Fifty of these are needed a year. It is the fixed foot of a six-axis kitchen robot arm, and holds the first joint's drive upright.

- Datum: centre of its underside, z up.
- Below: a flat riser, 188 mm square, over a plate whose M10 threads, on a 155 mm square, begin at z = −7. 6 mm dowels stand up 11 mm at (60, −85) and (−60, 85), and cables rise through a 60 mm hole in the middle.
- Drive: a motor flange of 112 mm rests at z = 119, held by twelve M4 screws on 104 mm. Its 85 mm body hangs down to z = 55.
- Above: a turning link whose flat underside runs at z = 166. A seal of 160 mm outside diameter, 5 mm deep, must stand beneath it.
- Two hand openings, at y = ±89, closed by lids of 80 × 110 mm with M4 screws on 66 × 96 mm, centred at z = 77. The lid at y = +89 carries a battery holder, 42 × 21 mm and centred at z = 69, which goes in through its opening.
- Tilting moment 240 N m; drive torque 200 N m at peak.
- Hosed down. Three M6 button screws in locking compound plug the threads at the back: two from above, at (−89, ±47), and one from behind, at z = 155.
- The joint's zero must be readable, against a vernier of eleven ticks at 2.7 mm pitch on the turning link's +y side.

A hollow body with an inner ledge, flats and a flange suits sand casting: a solid block of this size weighs about 17 kg, most of it chips. A356 casts tightly enough to seal.

One core forms the inside and leaves through the open bottom, about 168 mm wide. The round wall is about 5 mm thick; the box at the back has side walls that grow from 5 mm at the top to 8 mm at the foot, and a back wall that grows from 6 mm to 9 mm. The tilting moment gives only some 2 MPa in the round wall, so casting sets the thickness.

The ledge is about 14 mm thick, for the M4 threads. Its 112.15 mm recess centres the motor. The seal's bore is cut at the top, at z = 165, which leaves 1 mm under the turning link.

The foot is 16 mm thick, with spot faces for washers. One dowel gets a round hole and the other a slot that points at it, so the foot can't bind. Both are cut from below, 12 mm deep for dowels that stand up 11 mm, and 4 mm of foot stays shut above them: right through, the slot would leave 0.5 mm open at each end of its dowel, and hose water would run down there. Each side has a machined flat with a 52 mm square window. A hollow box stands at the back. Eleven engraved ticks at 3 mm pitch form the zero scale.

CAD program (CadQuery, mm):

```python
"""Base."""

import math
import cadquery as cq

PITCH = {4: 0.7}
CLEARANCE = {10: 11}
TICK, TICK_LONG, TICK_COUNT, TICK_PITCH = (1, 0.8), 5, 11, 3  # the first joint (J1) has a scale on this base and a vernier on the turning link, the turret; tick: width, depth
LEAD_IN = 0.5
WIDE_SLIP = 0.15
PRESS = 0.02
WALL = 5
STOCK = 2
M600_BODY, M600_FLANGE, M600_THICK, M600_PCD, M600_COUNT, M600_SCREW = 85, 112, 6, 104, 12, 4
R32_REAR = 43
FOOT, FOOT_HIGH, FOOT_CORNER, FOOT_BOLTS = 190, 16, 12, 155
FOOT_DOWELS, FOOT_DOWEL, FOOT_SLOT = [(60, -85), (-60, 85)], 6, 7  # the first stands in a hole, the second in a slot of this length
FOOT_DOWEL_DEEP = 12  # both are cut from below, and stay shut above against hose water
BASE_R, BASE_HIGH, BOX_BACK, BOX_HALF, BOX_HIGH = 86, 165, 101, 60, 148
HATCH_Y, HATCH_Z, HATCH, HATCH_SCREWS, HATCH_WINDOW, HATCH_DROP = 89, 77, (80, 110), (66, 96), (52, 52), 8
BOX_SCREWS, BASE_PLUG_Z = [(-89, 47), (-89, -47)], 155
J1_OUTPUT, J1_SEAL = 168, (150, 160, 5, 1)  # seal: bore, outside, depth of its seat, gap that it spans
J1_SEAT = J1_OUTPUT - R32_REAR - M600_THICK


def block(x0, x1, y0, y1, z0, z1):
    return cq.Workplane("XY", origin=(x0, y0, z0)).box(x1 - x0, y1 - y0, z1 - z0, centered=False)


def turned(*points):
    """A round piece about the z axis, through (diameter, z) points."""
    return (
        cq.Workplane("XZ")
        .polyline([(d / 2, z) for d, z in points])
        .close()
        .revolve(360, (0, 0, 0), (0, 1, 0))
    )


def rounded(wide, high, r):
    return cq.Sketch().rect(wide, high).vertices().fillet(r)


def base_skin():
    foot = (
        cq.Workplane("XY", origin=(0, 0, -STOCK))
        .placeSketch(cq.Sketch().rect(FOOT + 1, FOOT + 1).vertices().chamfer(FOOT_CORNER))
        .extrude(FOOT_HIGH + STOCK, taper=2)
    )
    drum = turned((0, 0), (2 * BASE_R + 7, 0), (2 * BASE_R, BASE_HIGH + STOCK), (0, BASE_HIGH + STOCK))
    box = (
        cq.Workplane("XY", origin=(-BOX_BACK / 2 - 3, 0, -STOCK))
        .placeSketch(rounded(BOX_BACK, 2 * BOX_HALF + 6, 7))
        .extrude(BOX_HIGH + STOCK, taper=1.2)
    )
    hatches = (
        cq.Workplane("XY")
        .placeSketch(rounded(HATCH[0] + 8, 2 * (HATCH_Y + STOCK) + 4, 6))
        .extrude(HATCH_Z + HATCH[1] / 2 + 2, taper=1.2)
    )
    return foot.union(drum).union(box).union(hatches)


def base_core():
    inner, web, boss = 2 * (BASE_R - WALL), J1_SEAT - 2, M600_FLANGE + 11
    core = turned(
        (0, -30), (inner + 5, -30), (inner + 6.5, -STOCK), (inner + 2, web - 14), (inner - 10, web - 8),
        (boss, web - 8), (boss - 8, web - 12), (M600_BODY - 4, web - 12), (M600_BODY - 4, J1_SEAT + 4),
        (boss, J1_SEAT + 4), (boss + 8, web), (inner - 10, web), (inner + 1, web + 6), (inner, BASE_HIGH - 19), (J1_SEAL[0] - 4, BASE_HIGH - 11),
        (J1_SEAL[0] - 4, BASE_HIGH + STOCK), (J1_SEAL[0] - 10, BASE_HIGH + 25), (0, BASE_HIGH + 25),
    )
    bay = (
        block(WALL + 1 - BOX_BACK, -40, WALL - BOX_HALF, BOX_HALF - WALL, 6, BOX_HIGH - WALL - 1)
        .edges()
        .fillet(5)
        .cut(cq.Workplane("XY", origin=(0, 0, web - 16)).circle(inner / 2 + 4).extrude(26))
    )
    return core.union(bay)


def foot_slot():
    """It points at the other dowel, and so only keeps the foot from turning."""
    (x0, y0), (x1, y1) = FOOT_DOWELS
    return (
        cq.Workplane("XY", origin=(x1, y1, 0))
        .slot2D(FOOT_SLOT, FOOT_DOWEL + PRESS, math.degrees(math.atan2(y1 - y0, x1 - x0)))
        .extrude(FOOT_DOWEL_DEEP)
    )


def hatch_cut():
    """The flat face of the right hatch, with its blind threads, drilled three pitches deeper."""
    screws = (
        cq.Workplane("XZ", origin=(0, -HATCH_Y, HATCH_Z))
        .rarray(*HATCH_SCREWS, 2, 2)
        .circle(4 / 2)
        .extrude(-8.5)
        .rarray(*HATCH_SCREWS, 2, 2)
        .circle((4 - PITCH[4]) / 2)
        .extrude(-8.5 - 3 * PITCH[4])
    )
    face = block(-60, 60, -HATCH_Y - 10, -HATCH_Y, HATCH_Z - HATCH[1] / 2 - 2, HATCH_Z + 80)
    return face.union(screws)


base = base_skin().cut(base_core()).intersect(block(-120, 120, -120, 120, 0, BASE_HIGH))

# seats of the seal and the motor
seal_seat = turned(
    (0, BASE_HIGH + 4),
    (J1_SEAL[1] + 2 * LEAD_IN, BASE_HIGH + 4),
    (J1_SEAL[1] + 2 * LEAD_IN, BASE_HIGH),
    (J1_SEAL[1], BASE_HIGH - LEAD_IN),
    (J1_SEAL[1], BASE_HIGH - J1_SEAL[2]),
    (0, BASE_HIGH - J1_SEAL[2]),
)
flange_bore = M600_FLANGE + WIDE_SLIP
motor_seat = turned(
    (0, J1_SEAT + 8),
    (flange_bore + 2 * LEAD_IN, J1_SEAT + 8),
    (flange_bore + 2 * LEAD_IN, J1_SEAT + 4),
    (flange_bore, J1_SEAT + 4 - LEAD_IN),
    (flange_bore, J1_SEAT),
    (M600_BODY + 1, J1_SEAT),
    (M600_BODY + 1, J1_SEAT - 16),
    (0, J1_SEAT - 16),
)
motor_screws = (
    cq.Workplane("XY", origin=(0, 0, J1_SEAT))
    .polarArray(M600_PCD / 2, 180 / M600_COUNT, 360, M600_COUNT)
    .circle(M600_SCREW / 2)
    .extrude(-16)
)
base = base.cut(seal_seat).cut(motor_seat).cut(motor_screws)

# foot
foot_bolts = (
    cq.Workplane("XY", origin=(0, 0, FOOT_HIGH))
    .rarray(FOOT_BOLTS, FOOT_BOLTS, 2, 2)
    .circle(CLEARANCE[10] / 2)
    .extrude(-FOOT_HIGH)
    .rarray(FOOT_BOLTS, FOOT_BOLTS, 2, 2)
    .circle(21 / 2)
    .extrude(-1)
)
foot_dowel = (
    cq.Workplane("XY")
    .pushPoints(FOOT_DOWELS[:1])
    .circle((FOOT_DOWEL + PRESS) / 2)
    .extrude(FOOT_DOWEL_DEEP)
)
base = base.cut(foot_bolts).cut(foot_dowel).cut(foot_slot())

# hatches on both sides
hatch = hatch_cut()
windows = (
    cq.Workplane("XY", origin=(0, 0, HATCH_Z - HATCH_DROP))
    .box(HATCH_WINDOW[0], 2 * HATCH_Y, HATCH_WINDOW[1])
    .edges("|Y")
    .fillet(9)
)
base = base.cut(hatch).cut(hatch.mirror("XZ")).cut(windows)

# box screws and plug
box_screws = cq.Workplane("XY", origin=(0, 0, BOX_HIGH)).pushPoints(BOX_SCREWS).circle(6 / 2).extrude(-10)
plug = cq.Workplane("YZ", origin=(-BASE_R, 0, BASE_PLUG_Z))
base = base.cut(box_screws).cut(plug.circle(12 / 2).extrude(-2))
plug = cq.Workplane("YZ", origin=(-BASE_R, 0, BASE_PLUG_Z))
base = base.cut(plug.circle(6 / 2).extrude(20))

# J1's scale on the left side
for k in range(-(TICK_COUNT // 2), TICK_COUNT // 2 + 1):
    x = k * TICK_PITCH
    floor = round(math.sqrt(BASE_R**2 - x**2) - TICK[1], 1)
    long = TICK_LONG + 2 * (k == 0)
    tick = (
        cq.Workplane("XZ", origin=(x, floor, BASE_HIGH - long / 2))
        .slot2D(long + TICK[0], TICK[0], 90)
        .extrude(-4)
    )
    base = base.cut(tick)

result = base
```
